- Stops the sliding jaw of a machine vise from lifting when it clamps. One sits under each side; left and right should be the same part.
- Distances from the vise's centreline: the bed's wall ends at 88, and the rail's lip overhangs it from there to 112. The jaw's skirt goes from 112 to 152 and is 151 long.
- The skirt's underside is ground 0.055 lower than the lip's, so a flat part across both gives the right play.
- The skirt is iron and can be tapped for M12, 26 deep.
- The lip presses down near the front end with 15 kN, or 23 kN when work is held high in the jaws.
- 22 clear below the lip, bolt heads included.
- Runs in oil and chips; 2,000 a year.

The play is already ground into the skirt, so the gib can be a flat bar: 150 × 60 × 12, sawn from 60 wide stock, milled, drilled and ground on its working face. It reaches from 92 to 152, which puts 20 under the lip and stays 4 off the bed's wall.

The lip's load levers the gib over its outer edge. With the bolts 28 from that edge, 15 kN becomes 15 × 50 / 28 = 27 kN. Two M12 bolts near the front, at 35 kN preload each, carry that, and also the 41 kN of high work. A second pair at the rear mirrors them, so one part fits both sides.

Bending at the front bolts, over 48 mm of net width, is 15,000 × 22 / 1,152 = 286 N/mm², and about 440 with high work. That calls for tempered 42CrMo4. With 7.5 mm bolt heads the depth is 19.5.

The part in build123d (millimetres):

```python
"""Gib. Origin in the middle of its working face, 122 from the vise's centreline; +Y points away from that line, +Z up."""

from build123d import *

CHAMFER = 1
HANGING = (Align.CENTER, Align.CENTER, Align.MAX)
STEP_W = 304
GIB_L = 150
GIB_W = 60
GIB_T = 12
GIB_Y = (STEP_W - GIB_W) / 2
GIB_BOLT_Y, GIB_BOLT_XS = 124, (-57, -31, 31, 57)  # the front pair shares the jaw's lift
M12_CLEAR = 13.5

with BuildPart() as gib:
    Box(GIB_L, GIB_W, GIB_T, align=HANGING)
    chamfer(gib.edges().filter_by(Axis.X).group_by(Axis.Z)[-1], CHAMFER)
    with Locations([(x, GIB_BOLT_Y - GIB_Y) for x in GIB_BOLT_XS]):
        Hole(M12_CLEAR / 2)

result = gib.part
```
